A robot's forearm tube rolls on this shaft, which passes 84 N m of twist and up to 2.9 kN m of bending at its front bearing. Along the axis, forward from the elbow, taper roller bearings (90 × 125 × 23 mm) fill −230 to −207 and 137 to 160 mm, the rear one being pushed forward to set preload; a gear wheel with a 90 mm bore meets the rear end at −240 mm with six M6 on 78 mm; a 140 mm lip seal runs near 175 mm; and the tube meets the front face at 182 mm with a 99.85 mm spigot, 5 mm long, and eight M8 threads on 121 mm. Two 15 mm shafts pass through at ±21 mm, a 6 mm hose and a 4 mm lead must enter from outside near 30 mm, and 200 are made yearly.

The two inner shafts need a 57 mm circle. A 66 mm bore clears them and leaves room for hose and lead. The shaft is turned from tempered 42CrMo4 hollow bar, with its seats and seal track ground.

Between the bearings it narrows to 78 mm, with tapers at both ends. A slot, 64 × 24 mm, lets hose and lead in and is the weakest place between the bearings: 2,190 N m on about 16,500 mm³ is 133 MPa, which tempered steel carries easily.

The front seat is 90.04 mm, tight in its cone. The rear one is 90.01 mm, so that cone can still be moved when the preload is set.

The front flange does two jobs. Its 140 mm rim is the seal's track, and its face centres the tube in a 100 mm recess and takes the eight screws from behind. The whole shaft is weakest here, as the recess leaves only a 6 mm web between the flange and the 102 mm hub behind it. At 2.9 kN m the hardest-pulled screw draws 4 × 2,900 / (8 × 0.121) = 12 kN, 10 mm outside the web. If its 40 mm share of the web takes that alone, it bends at 12,000 × 10 / (40 × 6² / 6) = 500 MPa, too near the 550 MPa or so at which this steel yields in such a size. Before the shaft is made, the hub must grow to 106 mm, which brings this to about 360 MPa and still clears the screws' heads by 1 mm.

The part in FreeCAD (millimetres):

```python
"""Roll shaft."""

import math
import FreeCAD as App
import Part
from FreeCAD import Vector

SEAT = 0.01
SLIP = -0.04
PITCH = {3: 0.5, 4: 0.7, 5: 0.8, 6: 1, 8: 1.25, 10: 1.5, 12: 1.75, 16: 2, 20: 2.5}
CLEAR = {3: 3.4, 4: 4.5, 5: 5.5, 6: 6.6, 8: 9, 10: 11, 12: 13.5, 16: 17.5, 20: 22}
TAPERS = {"30204": (20, 47, 15.25, 12, 14, 0.35, 6.3, 14), "30205": (25, 52, 16.25, 13, 15, 0.37, 6.3, 16), "32004": (20, 42, 15, 12, 15, 0.37, 5.2, 15),
          "32008": (40, 68, 19, 14.5, 19, 0.37, 6.6, 22), "32918": (90, 125, 23, 18, 23, 0.34, 8.2, 32), "32924": (120, 165, 29, 23, 29, 0.35, 10.5, 32)}


def cone_seat(bore):
    """n5 under a taper roller bearing's cone."""
    return bore + (0.025 if bore <= 25 else 0.04)


def polar(radius, angle):
    return radius * math.cos(math.radians(angle)), radius * math.sin(math.radians(angle))


def ring(pcd, count, start=0):
    return [polar(pcd / 2, start + 360 * k / count) for k in range(count)]


ROLL_BEARINGS, ROLL_END, ROLL_FLANGE, ROLL_WAIST, ROLL_BORE, ROLL_SLOT = (-230, 160), -240, 182, 78, 66, 30
ROLL_SEAL = (140, 170, 12)
ROLL_WHEEL_SCREWS = ring(78, 6, 30)
TUBE_SCREWS = ring(121, 8, 22.5)
TUBE = 100


def spun(points):
    """Points (radius, z) revolved about z."""
    points = [p for k, p in enumerate(points) if math.dist(p, points[k - 1]) > 0.0001]
    profile = Part.makePolygon([Vector(r, 0, z) for r, z in points + points[:1]])
    return Part.Face(profile).revolve(Vector(0, 0, 0), Vector(0, 0, 1), 360)


def stepped(start, steps, way, edge):
    """The line along steps (diameter, end) or cones (diameter, end, diameter there), with every outside corner chamfered. way: 1 on a shaft, -1 in a bore."""
    line = []
    for k, (d, end, *cone) in enumerate(steps):
        r0, r1 = d / 2, (cone[0] if cone else d) / 2
        before = way * (r0 - steps[k - 1][-1 if len(steps[k - 1]) > 2 else 0] / 2) if k else r0
        after = way * (r1 - steps[k + 1][0] / 2) if k + 1 < len(steps) else r1
        line += [(r0 - way * edge, start), (r0, start + edge)] if before > edge and not cone else [(r0, start)]
        line += [(r1, end - edge), (r1 - way * edge, end)] if after > edge and not cone else [(r1, end)]
        start = end
    return line


def tap_drill(size, pitch):
    return round(size - pitch + 0.01, 1)


def tapped(size, depth):
    """A tapped hole's space, from the origin up along z."""
    pitch = PITCH[size]
    core = tap_drill(size, pitch)
    drill = depth + 2 * pitch
    return spun([(0, 0), (size / 2, 0), (size / 2, depth), (core / 2, depth), (core / 2, drill),
                 (0, drill + core / 2 / math.tan(math.radians(70)))])


seat = TAPERS["32918"][0]
outside = stepped(ROLL_END, [(seat + SLIP, ROLL_BEARINGS[0]), (seat + SEAT, ROLL_BEARINGS[0] + 26), (seat + SEAT, ROLL_BEARINGS[0] + 46, ROLL_WAIST), (ROLL_WAIST, ROLL_BEARINGS[1] - 36),
                             (ROLL_WAIST, ROLL_BEARINGS[1] - 26, cone_seat(seat)), (cone_seat(seat), ROLL_BEARINGS[1]), (102, ROLL_FLANGE - 12), (ROLL_SEAL[0], ROLL_FLANGE)], 1, edge=1)
bore = stepped(ROLL_END, [(ROLL_BORE, ROLL_FLANGE - 6), (TUBE, ROLL_FLANGE)], -1, edge=1)
part = spun(outside + bore[::-1])

part = part.cut([Part.makeCylinder(CLEAR[8] / 2, 13, Vector(x, y, ROLL_FLANGE - 13)) for x, y in TUBE_SCREWS])

screw = tapped(6, 17)
part = part.cut([screw.translated(Vector(x, y, ROLL_END)) for x, y in ROLL_WHEEL_SCREWS])

slot = Part.makeBox(24, 10, 64, Vector(-12, ROLL_WAIST / 2 + 0.5 - 10, ROLL_SLOT - 32))
slot = slot.makeFillet(11, [e for e in slot.Edges if e.BoundBox.YLength > 9])
part = part.cut(slot)  # the valve's hose and cable enter here

result = part
Part.show(result)
```
